- Ties a pallet truck's fork to the battery box above it, on the fork's inner side. A second web does the same on the outer side.
- Datum: x from the truck's steering axis toward the fork tips, y from its centreline, heights from the floor.
- Fork: a folded 6 mm channel that starts at x 265. Its inner leg has its face at y 115, from height 29 to 86; above 71 it curves away into the bend, which has an outside radius of 15 mm.
- Box: the floor's underside is at height 260; the rear wall's front face is at x 503 and reaches down to height 86.
- A cable channel 10 mm deep lies on the same leg from x 469 on, at heights 29 to 65. Its lead needs room to turn in ahead of it.
- Load: about 1.7 kN m at the fork's root, shared by both webs, and a pull of 23 kN along the fork.
- Two a truck, so 300 a year.

If the fork hung from the box by its top alone, the root moment would bend a 6 mm plate. This web laps the leg instead and takes the moment straight up to the box floor and rear wall.

It is a flat piece of 10 mm S355, laser-cut and welded on. Over the cable channel it is some 190 mm deep. Half the moment then gives 850,000/(10 x 192²/6) = 14 MPa. Half the pull, 11.5 kN, adds up to 11,500/(10 x 192) = 6 MPa. As it acts at the fork's height, about 100 mm below the web's middle, it also bends the web, by up to 11,500 x 100/(10 x 192²/6) = 19 MPa. That makes 39 MPa against a yield of 355, so the welds matter more than the plate.

From x 275 to 400 its lower edge is at height 38, and it covers 48 of the leg's 57 mm. Only the lower 33 mm of that touch the leg, below its bend. Then it steps up to 68 mm. That passes 3 mm over the cable channel, and leaves about 50 mm ahead of the channel for the lead to turn in. A fillet weld under this edge would take up more than those 3 mm, so it must stop at x 460, short of the channel. The step has radii of 10 and 20 mm, so that no sharp notch lies beside the loaded weld.

CAD program (CadQuery, mm):

```python
"""Inner web. x and heights are the truck's; y is drawn from the web's own middle, which lies 110 to either side of the truck's centreline."""

import cadquery as cq

FORK_FACE_X = 509
RIB_T = 10
BOX_T = 6
FLOOR_Z = 275
FLOOR_T = 15
BOX_BACK = FORK_FACE_X - BOX_T
ROOT_WEB_X, ROOT_WEB_Z, ROOT_WEB_STEP = 275, 38, (420, 68)


def root_web(foot):
    """A web that laps a fork's leg, and so takes the fork's moment from the leg to the box without bending its top."""
    points = [(ROOT_WEB_X, ROOT_WEB_Z, 8), *foot, (BOX_BACK, FLOOR_Z - FLOOR_T), (ROOT_WEB_X, FLOOR_Z - FLOOR_T)]
    web = cq.Workplane("XZ").polyline([p[:2] for p in points]).close().extrude(RIB_T / 2, both=True)
    for u, v, *radius in points:
        if radius:
            web = web.edges(cq.selectors.NearestToPointSelector((u, 0, v))).fillet(radius[0])
    return web


x, z = ROOT_WEB_STEP

result = root_web([(x - 20, ROOT_WEB_Z, 10), (x, z, 20), (BOX_BACK, z)])
```
